In a hammer drill, this ring ties the output gear straight to its shaft for hammering, and lets go for screwdriving so that a torque clutch can slip. Datum: the gear's rear face, positive to the rear.

- Gear: 9 mm wide, with two opposite notches right through it, 9.3 mm wide and reaching out to 40.7 mm across. The ring must turn with the gear in both positions.
- Shaft: a collar of 33 mm from 0 to 2, a neck of 25.8 mm to 10.8, then 30 mm with flats 26 mm apart to 15. A bearing follows at 17.
- Shifter: a disc of 25 mm, 2.6 mm thick, on a parallel axis 30 mm away. It stands at 9.5 to 12.1 for hammering and moves 4.6 mm forward for screws. Behind the disc its body is 18.6 mm across.
- Coming back, the ring must reach the flats within the first 1 mm.
- Torque: 10 N m. Grease all round. 30,000 a year.

The ring turns with the gear and slides with the shifter, so it has two fingers for the one and a groove for the other.

Its body is 8 mm wide. Set back, it covers 4 mm of the shaft's flats. Moved forward by 4.6 mm, it stands 0.6 mm clear of them, over the neck, and 0.2 mm from the collar. Its own flats are 26.5 mm apart, which gives 2° of play each way to find the shaft.

The fingers are 11 mm long, so they stay in the gear's notches in both positions. They are 9 mm wide and 3.4 mm thick, and pass over the collar with 0.3 mm of room. At 10 N m each carries 270 N on a lever of 8.9 mm, about 52 MPa at its root.

The outside of 40.4 mm clears the shifter's body by 0.5 mm. The ring is pressed from steel powder and sintered; the 2.9 mm groove lies across the pressing direction, so it is turned afterwards, before hardening.

CAD program (CadQuery, mm):

```python
"""Lock ring. z runs to the rear from the front face of its body, which lies 6.8 mm behind the gear's rear face when set back for hammering; the fingers point forward, to -z."""

import cadquery as cq

CYLINDER = [(25.01, 10), (30, 48), (33, 2), (25.8, 8.8), (30, 4.2), (25, 14)]
CYLINDER_AF = 26
SLIDING = 0.15
LOCK_D, LOCK_W, LOCK_GROOVE, FINGER_IN, FINGER_W, FINGER_L, LOCK_PLAY = 40.4, 8, (34.4, 2.55, 2.9), 33.6, 9, 11, 0.5  # the ring goes onto its flats within 2 degrees each way


def ring(bore, outside, width, z=0):
    return cq.Workplane("XY", origin=(0, 0, z)).circle(outside / 2).circle(bore / 2).extrude(width)


def groove(d, z, width, to=60):
    return ring(min(d, to), max(d, to), width, z)


def flatted(d, across, length):
    """A round with two flats."""
    flats = cq.Workplane("XY").rect(d + 2, across).extrude(length)
    return cq.Workplane("XY").circle(d / 2).extrude(length).intersect(flats)


def lock_bore():
    return flatted(CYLINDER[4][0] + SLIDING, CYLINDER_AF + LOCK_PLAY, LOCK_W)


def fingers():
    return (
        cq.Workplane("XY")
        .rect(LOCK_D + 2, FINGER_W)
        .extrude(-FINGER_L)
        .cut(cq.Workplane("XY").circle(FINGER_IN / 2).extrude(-FINGER_L))
    )


grooved = True

outside = (
    cq.Workplane("XY")
    .circle(LOCK_D / 2)
    .extrude(2 * FINGER_L, both=True)
    .rotate((0, 0, 0), (0, 0, 1), 90)
)

part = (
    cq.Workplane("XY")
    .circle(LOCK_D / 2 + 1)
    .extrude(LOCK_W)
    .union(fingers())
    .intersect(outside)
    .cut(lock_bore())
)
if grooved:
    part = part.cut(groove(*LOCK_GROOVE))  # for the shifter's disc

result = part
```
